This cover closes the front of a drone's electronics housing against rain, dust and a washing hose, while radar, camera and lamps look out through it. It meets a tray whose flange measures 252 × 150 mm, has corners of 28 mm radius and is 2.5 mm thick, with a sponge gasket pressed to 1.3 mm between. Eight tapping screws, 2.9 × 9.5 mm, go into posts at (±46, ±60) and (±110, ±42) mm from the centre. Ahead of the flange's face, a 24 GHz radar of 76 × 36 mm reaches 43.5 mm at y 22. Two 30 mm lamps reach 52.5 mm at (±64, −14). A camera at (0, −24) turns about a point 36.5 mm ahead, from 20° up to 45° down, and reaches 51.5 mm. Glass discs of 50 and 38 mm, 2 mm thick, serve camera and lamps. 2,000 a year, in full sun.

The radar sees through plastic but not through metal, so the cover is moulded in ASA, which also stands the sun. A plain 2.5 mm wall passes in front of the radar, with no window to seal.

The body tapers from 244 × 142 mm to 196 × 112 mm over 56 mm. That leaves about 2 mm in front of the lamps and lets the moulding leave its tool.

The screws are only 9.5 mm long, so each sits at the bottom of a well, on a 2.5 mm floor. The wells open through the nearest wall. A 4 mm skirt reaches over the gasket and the flange's edge, so that a jet can't strike the sponge directly.

Each glass disc is bonded in a recess 1 mm deep, with about 4 mm of lap. The camera's opening is 42 mm wide and centred 3 mm below the camera, so the middle of its view stays clear at 45° down.

CAD program (FreeCAD, mm):

```python
"""Nose cover. The radar looks through its wall, camera and lamps through bonded panes.

z points forward and y up. The cover lies on the gasket at z = 0, 1.3 mm ahead of the flange's face."""

import math

import FreeCAD as App
import Part
from FreeCAD import Vector

SIDES = (1, -1)
TRAY_W = 244
TRAY_H = 142
TRAY_R = 24
TRAY_WALL = 2.5
NOSE_ROWS = [(0, TRAY_W, TRAY_H, TRAY_R), (28, 232, 134, 28), (56, 196, 112, 32)]  # forward, width, height, corner
RIM_OUT, SKIRT_T, SKIRT_H, SKIRT_PLAY = 4, 2, 4, 0.4  # the flanges of the gasket, and the cover's skirt round them
NOSE_SCREWS = [(side * x, sense * y) for x, y in ((46, 60), (110, 42)) for side in SIDES for sense in SIDES]
LAMP_D = 30
LAMP_X = 64
LAMP_Y = -14
CAMERA_WINDOW = 42
CAMERA_WINDOW_Y = -27
PANE_LAP = 4
PANE_SINK = 1
CLEAR = {3: 3.4, 4: 4.5, 5: 5.5, 6: 6.6, 8: 8.2}


def rounded(width, height, radius, z=0, at=(0, 0)):
    """Outline of a rounded rectangle at height z."""
    arcs = []
    for i, (sx, sy) in enumerate(((1, 1), (-1, 1), (-1, -1), (1, -1))):
        centre = Vector(at[0] + sx * (width / 2 - radius), at[1] + sy * (height / 2 - radius), z)
        angles = [math.radians(90 * i + a) for a in (0, 45, 90)]
        arcs.append([centre + Vector(radius * math.cos(a), radius * math.sin(a), 0) for a in angles])
    edges = []
    for i in range(4):
        edges.append(Part.LineSegment(arcs[i - 1][2], arcs[i][0]).toShape())
        edges.append(Part.Arc(*arcs[i]).toShape())
    return Part.Wire(edges)


def tapered(width, height, radius, z, length, taper=1, at=(0, 0)):
    """Rounded block from height z, narrowing along its length."""
    inset = abs(length) * math.tan(math.radians(taper))
    start = rounded(width, height, radius, z, at)
    end = rounded(width - 2 * inset, height - 2 * inset, radius - inset, z + length, at)
    return Part.makeLoft([start, end], True, True)


def head_rim(out, z, length):
    return tapered(TRAY_W + 2 * out, TRAY_H + 2 * out, TRAY_R + out, z, length)


def nose_body(wall=0):
    last = NOSE_ROWS[-1][0]
    rows = [rounded(w - 2 * wall, h - 2 * wall, r - wall, z - wall * (z == last)) for z, w, h, r in NOSE_ROWS]
    return Part.makeLoft(rows, True, False, False, 8)


def nose_wells(width):
    """A slot from each screw out through the nearer wall."""
    face = NOSE_ROWS[-1][0]
    wells = []
    for x, y in NOSE_SCREWS:
        sideways = TRAY_W / 2 - abs(x) < TRAY_H / 2 - abs(y)
        if sideways:
            size, at = (width + 18, width), (x + math.copysign(9, x), y)
        else:
            size, at = (width, width + 18), (x, y + math.copysign(9, y))
        wells.append(tapered(size[0], size[1], width / 2 - 0.5, face, -face, at=at))
    return wells


def nose_room():
    room = nose_body(TRAY_WALL)
    for well in nose_wells(14):
        room = room.cut(well)
    return room.fuse(head_rim(RIM_OUT + SKIRT_PLAY, -SKIRT_H, SKIRT_H))


PANES = [(CAMERA_WINDOW, [(0, CAMERA_WINDOW_Y)]), (LAMP_D, [(side * LAMP_X, LAMP_Y) for side in SIDES])]

face = NOSE_ROWS[-1][0]
part = nose_body()
# The rim closes the wells' floors
for well in nose_wells(10):
    part = part.cut(well)
part = part.fuse(head_rim(RIM_OUT + SKIRT_PLAY + SKIRT_T, -SKIRT_H, SKIRT_H + TRAY_WALL))
part = part.cut(nose_room())
for x, y in NOSE_SCREWS:
    part = part.cut(Part.makeCylinder(CLEAR[3] / 2, TRAY_WALL, Vector(x, y, 0)))
for d, places in PANES:
    for x, y in places:
        part = part.cut(Part.makeCylinder(d / 2, TRAY_WALL, Vector(x, y, face - TRAY_WALL)))
        part = part.cut(Part.makeCylinder((d + 2 * PANE_LAP + 0.6) / 2, PANE_SINK, Vector(x, y, face - PANE_SINK)))

result = part
Part.show(result)
```
